The motor's cable plug needs an earth contact that is joined to the aluminium housing itself and mates before the three phases. Heights are from the top of a 3.6 mm boss on the housing.

The boss has an M2 thread whose first 0.6 mm is opened to 2.4 mm. The potted winding begins 3.3 mm below the boss's top. A plastic receptacle comes down over the contact afterwards. It leaves a round room, 3.8 mm across at its narrowest and 1.5 mm high, then a 1.3 mm hole up to its floor at 2.7 mm. The plug takes a 1 mm round pin; the phase pins end at 5.9 mm and the surrounding shroud at 7.8 mm.

It must stay tight through years of plugging and carry a fault current. 50,000 a year.

Earth should not depend on a wire or a spring, so the pin is a stud screwed straight into the housing. It is cold-headed from brass, its thread is rolled, and it is gilded. Heading wastes almost no metal compared with turning a 1 mm shank from hexagon bar.

The M2 thread is 3.2 mm long, as much as fits above the winding. The 0.6 mm relief in the boss takes the thread's run-out, so the hexagon sits flat and makes the contact. Thread sealant locks the stud, since so short a screw could work loose with plugging and vibration. It goes on the lower turns only, so that the hexagon meets the boss metal to metal. The hexagon is 3.2 mm across flats and 3.7 mm across corners, which fits the 3.8 mm room at any angle, and 1.1 mm high under a 1.5 mm ceiling.

The 1 mm shank passes the receptacle's hole with 0.15 mm all round and ends at 6.9 mm. That is 1 mm above the phase pins, so earth makes first and breaks last.

The model, in FreeCAD:

```python
"""Earth pin. A stud that is screwed into the housing itself. It stands higher than the phase pins, and so mates first."""

import math

import FreeCAD as App
import Part
from FreeCAD import Vector

M2 = 2
EARTH_BOSS_H = 1.5
POWER_FLOOR = 4.2
POWER_PIN_D = 1
EARTH_PIN_L = 4.2
PIN_POINT = 0.25
EARTH_THREAD = 3.2
EARTH_HEX = (3.2, 1.1)


def section(points):
    """The half section (radius, z) of a round piece."""
    corners = [Vector(r, 0, z) for r, z in points]
    return Part.Face(Part.makePolygon(corners + corners[:1]))


def earth_profile(thread, collar):
    """The earth pin's half section, with these diameters on its thread and collar; z = 0 is the face that bears on the housing's boss."""
    r, tip = POWER_PIN_D / 2, POWER_FLOOR + EARTH_PIN_L - EARTH_BOSS_H
    return [(0, -EARTH_THREAD), (thread / 2 - PIN_POINT, -EARTH_THREAD), (thread / 2, PIN_POINT - EARTH_THREAD), (thread / 2, 0), (collar / 2, 0), (collar / 2, EARTH_HEX[1]),
            (r, EARTH_HEX[1]), (r, tip - 2 * PIN_POINT), (r - PIN_POINT, tip), (0, tip)]


thread = M2

pin = section(earth_profile(thread, EARTH_HEX[0] - 0.1)).revolve(Vector(0, 0, 0), Vector(0, 0, 1), 360)

hex_r = EARTH_HEX[0] / 2 / math.cos(math.radians(30))
corners = [Vector(hex_r * math.cos(math.radians(60 * i)), hex_r * math.sin(math.radians(60 * i)), 0) for i in range(6)]
hexagon = Part.Face(Part.makePolygon(corners + corners[:1])).extrude(Vector(0, 0, EARTH_HEX[1]))

result = pin.fuse(hexagon).removeSplitter()
Part.show(result)
```
